Job: hang a row of seed funnels from a crossbar, so that seeds released above fall into the tray below. Two of these parts carry the row, 144 mm apart.

Datum: the centre of the slot in the crossbar's underside.
- The crossbar is 30 mm wide, and its slot takes M6 nuts.
- The funnel row is a solid bar, 30 mm thick. Its near face is upright and stands 32 mm to the side of the datum. An M5 thread in it lies 32 mm below the crossbar's underside.
- The row weighs 5 N in all. It must not droop visibly, since its tubes end only 6.5 mm above the moving trays.
- It is brushed clean of seed and dust daily, so no sharp edges.
- Yearly need: 20.

The two faces to join are at right angles, one facing down and one facing sideways, so a strip with a single bend links them. I use stainless 304, 3 mm thick and 20 mm wide, laser-cut and folded.

The flat leg lies under the crossbar with a 6.6 mm hole on the slot's centre. The other leg drops with its outer face at 32 mm, flat against the funnel bar, with a 5.5 mm hole 32 mm down, its centre 9 mm from the strap's end.

Each strap carries 2.5 N, centred 47 mm from the M6 screw. That is 118 N mm on 13.4 mm of width beside the hole: 6 MPa, with no droop to speak of. The slot lets the strap slide along the crossbar, and the clearance holes take up small errors. Tumbling takes off the edges before passivating.

The model, in OpenSCAD:

```openscad
// Funnel strap.

$fn = 96;
eps = 0.01;

CLEARANCE_M5 = 5.5;
CLEARANCE_M6 = 6.6;
PITCH = 36;
DIBBLER_POST_X = -402;
HEAD_POST_X = -103;
DIBBLER_CYL_HEIGHT = 30;
LINK_T = 3;
DIBBLER_PLATE = [15, 120, 80];
DIBBLER_X = DIBBLER_POST_X - 20 - DIBBLER_PLATE[0] - DIBBLER_CYL_HEIGHT / 2;
HEAD_BAR_Z = 906;
DROP_X = DIBBLER_X + 11 * PITCH;
FUNNEL_BAR = [30, 290, 25];
FUNNEL_BAR_Z = 847;
STRAP_W = 20;
STRAP_SCREW_Z = 12;
STRAP_X = DROP_X - FUNNEL_BAR[0] / 2 - LINK_T / 2 - HEAD_POST_X;
STRAP_HOLE_Z = FUNNEL_BAR_Z + STRAP_SCREW_Z - (HEAD_BAR_Z - 15);
STRAP_PATH = [[-12, -LINK_T / 2], [STRAP_X, -LINK_T / 2], [STRAP_X, STRAP_HOLE_Z - 9]];

function arc(centre, r, from, to, steps = $fn / 4) =
    [for (i = [0:steps])
        let (a = from + (to - from) * i / steps)
        centre + r * [cos(a), sin(a)]];

// The section of a sheet bent down along this middle line; the inner radius is one thickness.
module folded(path, thickness) {
    half = thickness / 2;
    radius = thickness;
    centre = path[1] - (radius + half) * [1, 1];
    polygon(concat(
        [path[0] + [0, half]],
        arc(centre, radius + thickness, 90, 0),
        [path[2] + [half, 0], path[2] - [half, 0]],
        arc(centre, radius, 0, 90),
        [path[0] - [0, half]]
    ));
}

difference() {
    rotate([90, 0, 0])
        linear_extrude(STRAP_W, center = true)
            folded(STRAP_PATH, LINK_T);
    translate([0, 0, -LINK_T - eps])
        cylinder(d = CLEARANCE_M6, h = LINK_T + 2 * eps);
    translate([STRAP_X - LINK_T / 2 - eps, 0, STRAP_HOLE_Z])
        rotate([0, 90, 0])
            cylinder(d = CLEARANCE_M5, h = LINK_T + 2 * eps);
}
```
